A cable socket pokes through the wall of a two-part plastic case, and the gap round it needs closing. Take the socket's underside, which is also the circuit board's top, as y = 0, and the wall's inner face as z = 0, outward positive.

The socket's nose is 11.1 wide and 12 high, and its face stands at z 4.2. The wall is 2 mm thick. Its opening runs from y -1.1 to 13.1 and is 13.2 wide at the bottom, 14.4 at y 10, where the case's halves meet, and 14.1 at the top. The board's edge stops 0.5 mm short of the wall.

The part goes onto the socket first; the case halves then close round it. It must stay put when plugs are pulled, take up the tolerances of socket and case, and leave the plug's lever in reach of a finger. Indoors, 100,000 a year.

A soft part can take up the tolerances of both case halves and the socket, so this is a silicone grommet, compression moulded. Its bore matches the socket's nose, 11.1 x 12 mm, and it needs no fixing of its own.

A groove grips the wall. The neck is 13.3 x 14.2 mm, which fills the opening's height. At the narrow end its rounded corners just clear the opening's sides, by about 0.02 mm each. The groove is 2.2 mm wide for the 2 mm wall. Outside lies a flange 2.4 mm thick, which covers the gap all round and ends 0.2 mm in front of the socket's face. The socket is therefore practically flush and the plug's lever stays free. The flange has a rounded crown on top.

The inner lip is only 0.7 mm thick, so it strips out of the mould. It overhangs the neck at the sides and the top, and stops 0.8 mm above the board.

The model, in FreeCAD:

```python
"""Port surround. A grommet round the socket's nose; z = 0 is the inside of the wall, y = 0 the socket's underside."""

import FreeCAD as App
import Part
from FreeCAD import Vector

WALL = 2
SURROUND_OUT = 2.4
CROWN_R = 4
CROWN_TOP = 22.5
CT_BODY = (11.1, 12)
COLLAR_T = 1.1
MAIN_Z = 4
MAIN_T = 1.6
MAIN_TOP = MAIN_Z + MAIN_T


def pad(size, z0, z1, y, r=0):
    """An oblong boss of that size from z0 up to z1, centred on x = 0 and y, its corners rounded to r."""
    boss = Part.makeBox(size[0], size[1], z1 - z0, Vector(-size[0] / 2, y - size[1] / 2, z0))
    if r:
        boss = boss.makeFillet(r, [e for e in boss.Edges if e.BoundBox.ZLength > (z1 - z0) / 2])
    return boss


def rim(part, z):
    return [e for e in part.Edges if abs(e.CenterOfMass.z - z) < 0.001]


width, height = CT_BODY
top = WALL + SURROUND_OUT

surround = pad((width + 4 * COLLAR_T, height + 4 * COLLAR_T), WALL, top, height / 2, r=2)
crown = Part.makeCylinder(CROWN_R, SURROUND_OUT, Vector(0, CROWN_TOP - CROWN_R - MAIN_TOP, WALL))
surround = surround.fuse(crown).removeSplitter()
surround = surround.makeFillet(0.5, rim(surround, top))

neck = pad((width + 2 * COLLAR_T, height + 2 * COLLAR_T), -0.2, WALL, height / 2, r=1)  # neck and inner lip
lip = pad((width + 4 * COLLAR_T, height + COLLAR_T), -0.9, -0.2, height / 2 + 1.2 * COLLAR_T, r=1)
surround = surround.fuse(neck).fuse(lip)
surround = surround.cut(pad(CT_BODY, -1, top + 1, height / 2))

result = surround.removeSplitter()
Part.show(result)
```
